Design the crossbar that guides a nutcracker's wooden screw and takes its thrust. Datum: mid-height of the bar, on the screw's vertical axis.

The screw is right-handed, 12 mm outside and 10 mm at the core, with a pitch of 3.5 mm. Its flanks lean 30° and its groove has a 1.5 mm flat floor. At its lowest, the handle on top of it has its underside at +24.6 mm. The anvil's top is at -61 mm, and a 45 mm nut must fit below this bar. The posts, 20 mm wide, have inner faces at ±102 mm, with round-ended mortises 10 mm wide, 18 mm tall and 16 mm deep at mid-height.

The thrust is upwards, 500 N as a rule and 800 N at worst. The wood's moisture swings by 4 points over a year and the screw must keep turning. The shop has no wood taps. 3,000 a year, in turned style.

The bar is beech, 20 mm square, with two turned beads and a flat tenon at each end, 9.9 × 17.9 × 15.5 mm.

With no tap available, the hole is drilled to 10.5 mm and the thread cut on the lathe. Its groove reaches 12.5 mm, so the screw has 0.5 mm of play on diameter. A 1.2 mm groove floor leaves 0.6 mm along the screw, against about 0.3 mm of seasonal swelling in the bar. Both mouths are countersunk to 13 mm, past the thread, so no thin edge is left to chip. Between them lie 17.5 mm of thread, or five turns.

The hole is the weak place, with 7 mm of width left at the faces. Taking the ends as free, 800 N × 204 mm / 4 on 467 mm³ is about 87 MPa, against about 105 MPa for beech. Only straight, knot-free blanks will do.

The model, in CadQuery:

```python
"""Upper bar."""

from math import radians, tan
import cadquery as cq

WALL_R = 122  # to the outer faces of slats and posts
GLUE = 0.1
SQUARE, EDGE = 20, 1  # the planed stock of posts and bars
CORNER_R = 14  # a turned shape runs out here, past the corners of the square
POST_X = WALL_R - SQUARE / 2
BAR_L = 2 * POST_X - SQUARE
UPPER_Z = 270
BAR_BEAD_X = 40
BAR_BEAD = (17, 14.5, 8, 30)
NECK_R = 2  # the hollow on each side of a bead
MORTISE_W = 10
MORTISE_H = 18
TENON_W, TENON_H, TENON_L, TENON_CHAMFER = MORTISE_W - GLUE, MORTISE_H - GLUE, 15.5, 0.5
THREAD_D = 12
ROOT_D = 10
PITCH = 3.5
FLANK = 30
THREAD_PLAY = 0.5  # on diameter
NUT_FLAT = 1.2  # floor of the bar's groove: it leaves 0.6 of play along the screw for the bar's swelling
NUT_BORE, NUT_SINK = ROOT_D + THREAD_PLAY, 13  # both mouths are countersunk past the thread
SCREW_L = 100
HANDLE_Z = 339
HANDLE_D = 20
SOCKET_DEPTH = 13
TIP_Z = HANDLE_Z - HANDLE_D / 2 + SOCKET_DEPTH - SCREW_L
NUT_START = (TIP_Z - UPPER_Z + PITCH / 2) % PITCH  # the bar's groove faces the screw's crest


def bead_waste(at, bead_d, neck_d, width, length):
    """What is turned away to leave a bead between two tapers; x along the piece, y the radius."""
    left, right = (at - width / 2, neck_d / 2), (at + width / 2, neck_d / 2)
    profile = (
        cq.Workplane("XY")
        .moveTo(*left)
        .threePointArc((at, bead_d / 2), right)
        .lineTo(at + length / 2, CORNER_R)
        .lineTo(at - length / 2, CORNER_R)
        .close()
    )
    waste = profile.val().fillet2D(NECK_R, profile.vertices("<Y").vals())
    return cq.Workplane("XY").add(waste).toPending().revolve(360, (0, 0, 0), (1, 0, 0))


def groove_turn(floor_r, mouth_r, flat):
    """One turn of a thread's groove, starting on +x at z = 0."""
    mouth = flat + 2 * abs(mouth_r - floor_r) * tan(radians(FLANK))
    return (
        cq.Workplane("XZ")
        .polyline([(floor_r, -flat / 2), (mouth_r, -mouth / 2), (mouth_r, mouth / 2), (floor_r, flat / 2)])
        .close()
        .sweep(cq.Workplane(obj=cq.Wire.makeHelix(PITCH, PITCH, floor_r)), isFrenet=True)
    )


def bar_blank():
    tenons = (
        cq.Workplane("YZ")
        .slot2D(TENON_H, TENON_W, 90)
        .extrude(BAR_L / 2 + TENON_L, both=True)
        .faces("<X or >X")
        .edges()
        .chamfer(TENON_CHAMFER)
    )
    blank = cq.Workplane("XY").box(BAR_L, SQUARE, SQUARE).edges("|X").fillet(EDGE).union(tenons)
    for x in (-BAR_BEAD_X, BAR_BEAD_X):
        blank = blank.cut(bead_waste(x, *BAR_BEAD))
    return blank


bar = bar_blank()
for side in (1, -1):
    mouth_plane = cq.Plane(origin=(0, 0, side * SQUARE / 2), xDir=(1, 0, 0), normal=(0, 0, side))
    bar = bar.copyWorkplane(cq.Workplane(mouth_plane)).cskHole(NUT_BORE, NUT_SINK, 90)

groove = groove_turn((THREAD_D + THREAD_PLAY) / 2, ROOT_D / 2, NUT_FLAT)
for turn in range(-5, 3):  # the inside thread
    bar = bar.cut(groove.translate((0, 0, NUT_START + turn * PITCH)))

result = bar
```
